This is the visible front of a cabinet filter fan. It admits air, sheds splashes and presses on the filter. Datum: centre of the opening, y up, z outward.

- Rests on a flange 110.1 mm square, front at z 2.2; the cabinet wall lies at z −0.5 to −1.1.
- Outline within 130 mm square; front no further than z 4.6.
- Filter 89.5 x 82.5 mm, free face at z −1.9, to be pressed by 0.3.
- Tray walls at y ±44.26 carry catches 0.25 high and 7 wide at x ±37, holding at z −6; tray floor at z −8.5.
- The tray's lower wall rises rearward at 30° from y −43.1 at z 2.2.
- The flange has a gap 18 wide below y −51, and drains 14 wide at x ±25.
- 24 m³/h at under 3 m/s; no 12 mm finger enters.
- Removed by hand with 15 to 40 N; fits one way up only.
- Label 24 x 10 mm. Flammability UL 94 V-0. 50,000 a year.

Splashes call for slats that hide the filter, and the volume calls for a simple mould. Slats at 30° and 7.25 mm pitch, if straight, would leave 2 mm of level sight. Each below the top one therefore curves up to a lip that ends 0.35 mm below the next slat's front edge. That last gap lets the mould halves meet between the slats without slides. The eleven main slots are 3.1 mm at their narrowest: 2,860 mm², or 2.3 m/s.

The lips end at z −2.2 and press the filter by 0.3 mm.

I mould it in PC-ABS V0, with a 1.8 mm skin. Four hooks 1.3 mm thick bend 0.33 mm over the catches, a strain of 1.5 x 1.3 x 0.33 / 8.2² = 1%. Two small slides form their nicks. The pull-off force is still to be tested.

A rib at y −52 enters the flange gap; upside down it stands on the flange. It also stops the fingernail that enters the 16 mm notch in the lower rim.

The model, in CadQuery:

```python
"""Cover."""

from math import radians, tan
import cadquery as cq

DRAFT, ROOT_R = 1, 0.5
FACE, PROUD, CORNER_R, EDGE_R = 114, 4, 5, 2
SKIN, RIM = 1.8, 1.6
FIELD_W, FIELD_TOP = 84.5, 42.4
SLATS, SLAT_PITCH, SLAT_NOSE, SLAT_ANGLE, FIRST_SLAT = 11, 7.25, 1.7, 30, 36.3
SLAT_KNEE, SLAT_R = 4.3, 4  # at this depth a slat curves up to a lip
SLAT_DEPTH, UNDER_KNEE, LIP_T, LIP_H, CHEEK = 6.2, 5.2, 0.6, 1.2, 1.3
SHUT_OFF = 0.35
BAFFLE_DEPTH, BAFFLE_T, BAFFLE_TOP = 2.8, 1, 41.3  # back wall of the top slot
GROOVE_AT, GROOVE_W, GROOVE_FLOOR, GROOVE_DEPTH = 41.7, 1.6, 1, 0.8
LABEL_AT, LABEL_W, LABEL_H, LABEL_DEPTH, LABEL_BEVEL = (23.3, 49), 25, 11, 0.3, 45
NOTCH_W, NOTCH_H = 16, 1.8  # takes a fingernail
KEY_Y, KEY_T = -52, 1  # a rib behind the notch stops the nail, and lets the cover seat only the right way up
DRAIN_X = 25
DRAIN_W = 14
DRAIN_IN_SKIN = 0.85
HOOK_X, HOOK_Y, HOOK_W, HOOK_T, HOOK_END, CATCH_Z = 37, 43.6, 6.5, 1.3, -7.8, -6
NICK, NICK_L = 0.3, 2.4  # across each hook, for a bead of the tray
PRELOAD = 0.08  # each hook's tip is drawn this far into the tray's wall, which takes up the scatter of the mouldings
SEAT = PROUD - SKIN
SLAT_REAR = PROUD - SLAT_DEPTH
SLOPE = tan(radians(SLAT_ANGLE))
SLAT_Y = [FIRST_SLAT - k * SLAT_PITCH for k in range(SLATS + 1)]  # lower front edges; the last is the sill's
CUT_OUT = 92
TRAY = CUT_OUT - 0.4
WALL = 1.4
BEAD_RAMP = 1.2
BEAD_Y = TRAY / 2 - WALL - (SEAT - CATCH_Z) * tan(radians(DRAFT))


def rearward(x, y, z):
    """A workplane that faces the rear of the cover."""
    return cq.Workplane(cq.Plane(origin=(x, y, z), xDir=(1, 0, 0), normal=(0, 0, -1)))


def prism(sections, half_width):
    """Upright sections, drawn out to both sides of the middle."""
    sketch = cq.Workplane("YZ", origin=(-half_width, 0, 0))
    for points in sections:
        sketch = sketch.polyline(points).close()
    return sketch.extrude(2 * half_width)


def rounded_square(size, radius):
    return cq.Sketch().rect(size, size).vertices().fillet(radius)


def slat_section(y):
    """From the nose over the top to the lip, and back underneath."""
    lip = y + SLAT_PITCH - SHUT_OFF
    return [(y + SLAT_NOSE, PROUD), (y + SLAT_NOSE + SLAT_KNEE * SLOPE, PROUD - SLAT_KNEE), (lip, SLAT_REAR + LIP_T),
            (lip, SLAT_REAR), (lip - LIP_H, SLAT_REAR), (y + UNDER_KNEE * SLOPE, PROUD - UNDER_KNEE), (y, PROUD)]


def knees(body):
    return body.edges("|X").filter(lambda e: abs(e.Center().z - PROUD + SLAT_KNEE) < 0.01)


def baffle_section():
    """The first slat, whose lip is the back wall of the top slot."""
    front, rear = PROUD - BAFFLE_DEPTH, PROUD - BAFFLE_DEPTH - BAFFLE_T
    return [(FIRST_SLAT + SLAT_NOSE, PROUD), (FIRST_SLAT + SLAT_NOSE + BAFFLE_DEPTH * SLOPE, front), (BAFFLE_TOP, front),
            (BAFFLE_TOP, rear), (FIRST_SLAT + (PROUD - rear) * SLOPE, rear), (FIRST_SLAT, PROUD)]


def slot_mouths():
    """The part of each slot that is drafted toward the front; the rest is drafted toward the rear."""
    half_width = (FIELD_W + CHEEK / 2) / 2
    slots = prism([[(above, PROUD), *slat_section(below)[:3]] for above, below in zip(SLAT_Y, SLAT_Y[1:])], half_width)
    top_slot = prism([[(FIELD_TOP, PROUD), *baffle_section()[:3], (FIELD_TOP, SEAT)]], half_width)
    return knees(slots).fillet(SLAT_R).union(top_slot)


def drains():
    """The cover's share of both channels, from under the sill out through the rim."""
    length = FACE / 2 + SLAT_Y[-1] + RIM
    y = SLAT_Y[-1] - length / 2
    return (
        cq.Workplane("XY")
        .pushPoints([(-DRAIN_X, y), (DRAIN_X, y)])
        .rect(DRAIN_W, length)
        .extrude(SEAT + DRAIN_IN_SKIN, taper=DRAFT)
    )


slot_ends = slot_mouths().cut(rearward(0, 0, PROUD).rect(FIELD_W, FACE).extrude(SLAT_DEPTH, taper=DRAFT * 0.6))

grooves = cq.Workplane("XZ", origin=(0, -(GROOVE_AT - GROOVE_W / 2), 0))
for x in (-GROOVE_AT, GROOVE_AT):
    grooves = grooves.polyline([
        (x - GROOVE_W / 2, PROUD), (x - GROOVE_FLOOR / 2, PROUD - GROOVE_DEPTH),
        (x + GROOVE_FLOOR / 2, PROUD - GROOVE_DEPTH), (x + GROOVE_W / 2, PROUD),
    ]).close()
grooves = grooves.extrude(FACE / 4)

# it presses on the tray's wall, with a nick for the bead and a bevel at its tip
low, high = BEAD_Y + PRELOAD - NICK, BEAD_Y + PRELOAD + NICK
nick = [(low, CATCH_Z + NICK), (high, CATCH_Z - NICK), (high, CATCH_Z + NICK_L), (low, CATCH_Z + NICK_L - NICK)]
bevel = [(low - PRELOAD, HOOK_END), (high, HOOK_END), (high, HOOK_END + 2 * BEAD_RAMP)]
hook = (
    rearward(0, HOOK_Y, SEAT)
    .rect(HOOK_W, HOOK_T)
    .extrude(SEAT - HOOK_END, taper=DRAFT / 2)
    .union(
        cq.Workplane("XY", origin=(0, HOOK_Y, HOOK_END))
        .box(HOOK_W - NICK, BEAD_Y + PRELOAD - HOOK_Y, CATCH_Z - HOOK_END, centered=(True, False, False))
    )
    .cut(prism([nick], HOOK_W))
    .cut(prism([bevel], HOOK_W))
)

cover = (
    cq.Workplane("XY")
    .placeSketch(rounded_square(FACE, CORNER_R))
    .extrude(PROUD, taper=DRAFT)
    .faces(">Z").edges().fillet(EDGE_R)
)
cavity = (
    cq.Workplane("XY")
    .placeSketch(rounded_square(FACE - 2 * RIM, CORNER_R - RIM))
    .extrude(SEAT, taper=DRAFT)
    .faces(">Z").edges().fillet(ROOT_R)
)
cover = cover.cut(cavity)

# louvre field: window, cheeks, slats and sill
window_h = FIELD_TOP - SLAT_Y[-1] - SLAT_NOSE
window = (
    cq.Workplane("XY", origin=(0, FIELD_TOP - window_h, 0))
    .box(FIELD_W, window_h, 2 * PROUD, centered=(True, False, False))
)
cheeks = (
    rearward(0, 0, SEAT)
    .pushPoints([(-(FIELD_W + CHEEK) / 2, 0), ((FIELD_W + CHEEK) / 2, 0)])
    .rect(CHEEK, 2 * FIELD_TOP + 1)
    .extrude(SEAT - SLAT_REAR, taper=DRAFT)
)
slats = knees(prism([slat_section(y) for y in SLAT_Y[1:]], (FIELD_W + CHEEK / 2) / 2)).fillet(SLAT_R)
baffle = prism([baffle_section()], (FIELD_W + CHEEK / 2) / 2)
cover = cover.cut(window).union(cheeks).union(slats).union(baffle).union(slot_ends)

# grooves round the corner fields, label recess, notch, drains
for angle in (0, 90, 180, 270):
    cover = cover.cut(grooves.rotate((0, 0, 0), (0, 0, 1), angle))
cover = (
    cover
    .cut(rearward(*LABEL_AT, PROUD).rect(LABEL_W, LABEL_H).extrude(LABEL_DEPTH, taper=LABEL_BEVEL))
    .cut(cq.Workplane("XY", origin=(0, -FACE / 2, 0)).box(NOTCH_W, 4 * RIM, 2 * NOTCH_H))
    .cut(drains())
)

# key and four hooks
cover = cover.union(rearward(0, KEY_Y, SEAT).rect(NOTCH_W, KEY_T).extrude(SEAT, taper=DRAFT / 2))
for angle in (0, 180):
    for x in (-HOOK_X, HOOK_X):
        cover = cover.union(hook.translate((x, 0, 0)).rotate((0, 0, 0), (0, 0, 1), angle))

result = cover
```
